A fixed wall is needed across the air chamber of a swivel drive, between a 44.8 mm hub and a 96 mm bore, 54 mm high, with 6 bar (830 N) on either side in turn. From the hub's axis, x outward and y across, the floor has M6 threads at (29, 18.5) and (19, 30.5) and a 5 mm dowel at (42, 7), 6 mm proud. A rubber frame, 4 mm wide and centred on y = 0, needs a groove 3 mm deep to all four chamber walls, shut on the -y side by a 2 mm plate with two M4 screws at x = 35.2, 19 mm above and below mid-height. The moving vane stops along the y axis with screw heads out to x = 6.2, and air from a port in the bore at y = 12 must reach it; yearly need, 100.

Two M6 screws clamp with about 9 kN each. At friction 0.15 they hold 2.7 kN against the air's 0.83 kN, and the dowel sets the position.

The body spreads to the +y side to make room for these screws. Its outer side is a straight cut instead of an arc. From the port to the far corner this leaves at least 2.8 mm to the bore, which is the air's way to the vane. The inner corner at x = 9 stays 2.8 mm clear of the vane's screw heads.

The piece is milled from 6061 and stands 53.6 mm high, 0.4 mm under the cover, so the cover never rests on it. A 4 mm boss, 19.6 × 48 mm, fills the rubber frame and carries the M4 threads. A concave 9 mm radius follows the hub without touching it.

CAD program (CadQuery, mm):

```python
"""Divider."""

import math
import cadquery as cq

HOUSING_TOP = 140
COVER_T = 9
CHAMBER_D = 96
CHAMBER_FLOOR = 77
CHAMBER_TOP = HOUSING_TOP - COVER_T
CHAMBER_H = CHAMBER_TOP - CHAMBER_FLOOR
HUB_D = 45
HUB_PLAY = 0.2
SHAFT_D = HUB_D - HUB_PLAY
VANE_GAP = 0.4
GLAND_W = 4
GLAND_DEPTH = 3
SEAL_MID, SEAL_SPAN, SEAL_SCREW_Z = (CHAMBER_D + SHAFT_D) / 4, (CHAMBER_D - SHAFT_D) / 2, 19
DIVIDER = [(22.9, GLAND_W / 2), (47.5, GLAND_W / 2), (47, 8), (19, 41), (9, 31), (22.9, 13)]
DIVIDER_SCREWS, DIVIDER_PIN = [(29, 18.5), (19, 30.5)], (42, 7)
COARSE = {4: 0.7, 5: 0.8, 6: 1, 8: 1.25, 10: 1.5}
DRILL_POINT = 140
SLIP = 0.02


def hole_room(d, depth, drill, drilled, mouth=0.3):
    """The room of a blind hole going up from the origin: finished size and depth, drill and its depth, 90 degree mouth."""
    tip = drilled + drill / 2 / math.tan(math.radians(DRILL_POINT / 2))
    return (
        cq.Workplane("XZ")
        .polyline([
            (0, 0),
            (d / 2 + mouth, 0),
            (d / 2, mouth),
            (d / 2, depth),
            (drill / 2, depth),
            (drill / 2, drilled),
            (0, tip),
        ])
        .close()
        .revolve(360, (0, 0, 0), (0, 1, 0))
    )


def tapped(size, depth):
    pitch = COARSE[size]
    return hole_room(size, depth, round(size - pitch + 0.01, 1), depth + 2 * pitch)


def reamed(size, depth):
    return hole_room(size, depth, round(size - 0.2, 1), depth + 1)


SEAL_SCREWS = [(SEAL_MID, s * SEAL_SCREW_Z) for s in (1, -1)]

gland = cq.Workplane("XY").box(SEAL_SPAN - 2 * GLAND_DEPTH, GLAND_W, CHAMBER_H - 2 * GLAND_DEPTH).translate((SEAL_MID, 0, 0))

divider = (
    cq.Workplane("XY", origin=(0, 0, -CHAMBER_H / 2))
    .polyline(DIVIDER)
    .close()
    .extrude(CHAMBER_H - VANE_GAP)
    .edges("|Z")
    .edges(cq.selectors.NearestToPointSelector((*DIVIDER[-1], -VANE_GAP / 2)))
    .fillet(9)
    .union(gland)
    .faces(">Z")
    .workplane(origin=(0, 0, 0))
    .pushPoints(DIVIDER_SCREWS)
    .cboreHole(6.6, 10.5, 14 - VANE_GAP)
    .cut(reamed(5 + SLIP, 7).translate((*DIVIDER_PIN, -CHAMBER_H / 2)))
)

seal_tap = tapped(4, 9.2).rotate((0, 0, 0), (1, 0, 0), -90)
for x, z in SEAL_SCREWS:
    divider = divider.cut(seal_tap.translate((x, -GLAND_W / 2, z)))

result = divider
```
